Job: one bolt on the axis of a supercharger's input shaft holds the pulley's bearing and draws the clutch hub up its taper. A key carries the torque. The belt pulls across with 2,000 N while everything turns at up to 13,700 rpm, so the clamp must not fade as the parts settle; keep 20 kN.

From the washer's outer face inward:
- 0 to 7.5 mm: washer, bore 12.5, outside 54
- 9.5: the shaft's end
- 9.5 to 19.5: clearance bore, 12.5
- 19.5 to 43.5: M12 x 1.5 thread, in hardened steel

It is tightened from the front with a normal socket, and may be removed for service. Road splash and -30 to 120 °C. Annual quantity 4,000.

A clamp that survives settling needs stretch, so the shank is thinned to 9.8 mm for its first 18 mm, save for a collar 4 mm long. At 20 kN the waist carries 20,000/75.4 = 265 MPa and its 14 mm stretch 265/206,000 x 14 = 0.018 mm; the collar adds 0.003 mm, which makes 0.021 mm. A full 12 mm shank would stretch a quarter less. The 20 kN must be left after settling, and settling by 0.01 mm would take up to 20 x 0.01/0.021 = 9.5 kN. The bolt is therefore tightened to 30 kN, which takes about 83 Nm at a friction of 0.14. A torque wrench can fall a quarter short, though, and then only 22.5 - 9.5 = 13 kN would be left. So the bolt is tightened, loosened and tightened again, which puts most of the settling before the last turn. That 20 kN then stays is not yet shown; it must be measured with a strain-gauged bolt after a hot run. The waist then carries 398 MPa, or about 510 MPa with the twist of tightening. Alloy steel 42CrMo4, quenched and tempered to a yield of at least 750 MPa, has ample strength for this. The bolt is turned, its hexagon milled, and it is blackened.

The shank is 40 mm long and threaded from 18 mm to its tip. It engages from 19.5 mm on, for about 19 mm, and ends clear of the hole's bottom.

The collar is 12.4 mm across, from 2.5 to 6.5 mm below the flange, and holds the washer within 0.05 mm of the bolt's axis. A plain waist would leave the washer free to sit (12.5 - 9.8)/2 = 1.35 mm off the axis, where the washer's 0.12 kg would pull with some 330 N at 13,700 rpm; at 0.05 mm it pulls with some 12 N. Sharp corners under the flange and at the waist's inner end could start a fatigue crack, so these and the collar's two corners with the waist have 1 mm radii.

A flange 34 mm across and 3 thick spreads the force over the washer. The hexagon is 24 mm across flats with chamfered corners, and the head is 10.5 high in all. A 5 mm hole marks its centre.

The thread is right-handed and takes a thread lock. That is acceptable only because the key, not the bolt, drives the hub.

CAD program (CadQuery, mm):

```python
"""Centre bolt. The washer's outer face is at z = 0, and the brief's depths run toward -z."""

import math
import cadquery as cq


def turned(outline):
    """A round piece from its half section (r, z)."""
    return cq.Workplane("XZ").polyline(outline).close().revolve(360, (0, 0, 0), (0, 1, 0))


BOLT_L, BOLT_AF, BOLT_FLANGE, BOLT_HEAD_H, BOLT_CENTRE = 40, 24, (17, 3), 10.5, (5, 4)
BOLT_WAIST = 18  # long and slim, so that it keeps its stretch as the joint settles; the thread takes a thread lock
BOLT_COLLAR = [(4.9, -6.5), (6.2, -6.5), (6.2, -2.5), (4.9, -2.5)]  # centres the washer
BOLT_CORNER_R = 1  # in the waist's four corners, against fatigue
BOLT_SHANK = [(5, -BOLT_L), (6, 1 - BOLT_L), (6, -BOLT_WAIST), (4.9, -BOLT_WAIST), *BOLT_COLLAR, (4.9, 0)]
BOLT_CHAMFER = [(11.5, BOLT_HEAD_H), (18, BOLT_HEAD_H - 3.75)]

r, t = BOLT_FLANGE
head = (
    cq.Workplane("XY", origin=(0, 0, t))
    .polygon(6, BOLT_AF / math.cos(math.pi / 6))
    .extrude(BOLT_HEAD_H - t)
)
bolt = (
    turned([(0, -BOLT_L), *BOLT_SHANK, (r, 0), (r, t), (0, t)])
    .edges(cq.selectors.RadiusNthSelector(0))  # the smallest circles are the waist's corners
    .fillet(BOLT_CORNER_R)
    .union(head)
    .intersect(turned([(0, -BOLT_L), (r + 1, -BOLT_L), *BOLT_CHAMFER[::-1], (0, BOLT_HEAD_H)]))
    .faces(">Z")
    .workplane(origin=(0, 0, BOLT_HEAD_H))
    .hole(*BOLT_CENTRE)
)

result = bolt
```
